A pedal key sounds its note by lowering a small magnet toward a reed switch. This part carries the magnet on the end face of the key.

Datum: the key's end face and its underside.

- End face: 21 or 24 mm wide, 27 mm high.
- Fixing: one 2.9 mm screw into the end face, 9 mm up; its head is 5.5 mm across.
- Magnet: a disc 6 mm across and 3 mm thick, its axis along the key, centred 19 mm out from the face and 20 mm up.
- The magnet's height must adjust by 3 mm either way, to even out the switches.
- With the key down, the circuit board's upper face lies 7 mm up, starting 8 mm out.
- The key's underside lands on a felt, which reaches about 2 mm out past the end face.
- Loads: only the jolt as the key meets its stops.
- It must not disturb the magnet's field.
- Yearly need: 10,000.

Plastic leaves the field alone, and 10,000 a year pays for an injection mould. ABS is stiff enough for a part that carries only a magnet.

A 12 x 22.5 mm plate, 2 mm thick, lies on the key's end. Its 3.2 mm slot lets the screw sit anywhere over 6 mm, which gives the 3 mm of adjustment each way. The plate is narrower than either key.

A round boss reaches 20.5 mm out and ends in a pocket 6.1 mm across and 3 mm deep, where the magnet is glued. The boss is cored from the key side, so its wall is an even 1.8 mm with a 2 mm floor behind the magnet; a solid boss would sink and cool slowly. Inside and outside taper, so the part leaves the mould. The boss starts just clear of the screw head at the slot's upper end. At the lowest setting it still passes about 5 mm above the board.

The felt sets the plate's lower end. With 1.5 mm more plate there, the edge would hang 1 mm below the key's underside at the lowest setting and strike the felt before the key does, so only 2 mm of the 3 mm downward could be used. The plate therefore stops 0.9 mm below the slot, and at the lowest setting its edge stays 0.5 mm above the underside.

CAD program (CadQuery, mm):

```python
"""Magnet holder.

The origin lies on the key's end face at the screw's axis, 9 mm above the key's underside, with the slot at its middle setting. Y points up and z out from the key.
"""

import cadquery as cq

PIN_Y = 786
KEY_TIP = 42
MAGNET_D, MAGNET_T, MAGNET_Z = 6, 3, 20
HOLDER_W, HOLDER_T, HOLDER_SCREW_Z, HOLDER_SET = 12, 2, 9, 3  # the magnet is set 3 up or down: a fifth of the stroke
BOARD_Y = 836
REED_Y = 11
MAGNET_Y = BOARD_Y + REED_Y - PIN_Y

hollow = True

rise, reach = MAGNET_Z - HOLDER_SCREW_Z, MAGNET_Y + MAGNET_T / 2 - KEY_TIP
centre = cq.Vector(0, rise, 0)

holder = (
    cq.Workplane("XY")
    .center(0, rise / 2 + 0.25)
    .rect(HOLDER_W, rise + HOLDER_W - 0.5)  # at the lowest setting it ends 0.5 above the key's underside, clear of the felt
    .extrude(HOLDER_T)
    .edges("|Z")
    .fillet(3)
)
holder = holder.cut(cq.Workplane("XY").slot2D(2 * HOLDER_SET + 3.2, 3.2, 90).extrude(HOLDER_T))
holder = holder.union(cq.Workplane(obj=cq.Solid.makeCone(5.1, 4.7, reach, centre)))
if hollow:
    holder = holder.cut(cq.Workplane(obj=cq.Solid.makeCone(3.3, 3, reach - MAGNET_T - HOLDER_T, centre)))
holder = holder.faces(">Z").workplane(origin=(0, rise, reach)).hole(MAGNET_D + 0.1, MAGNET_T)

result = holder
```
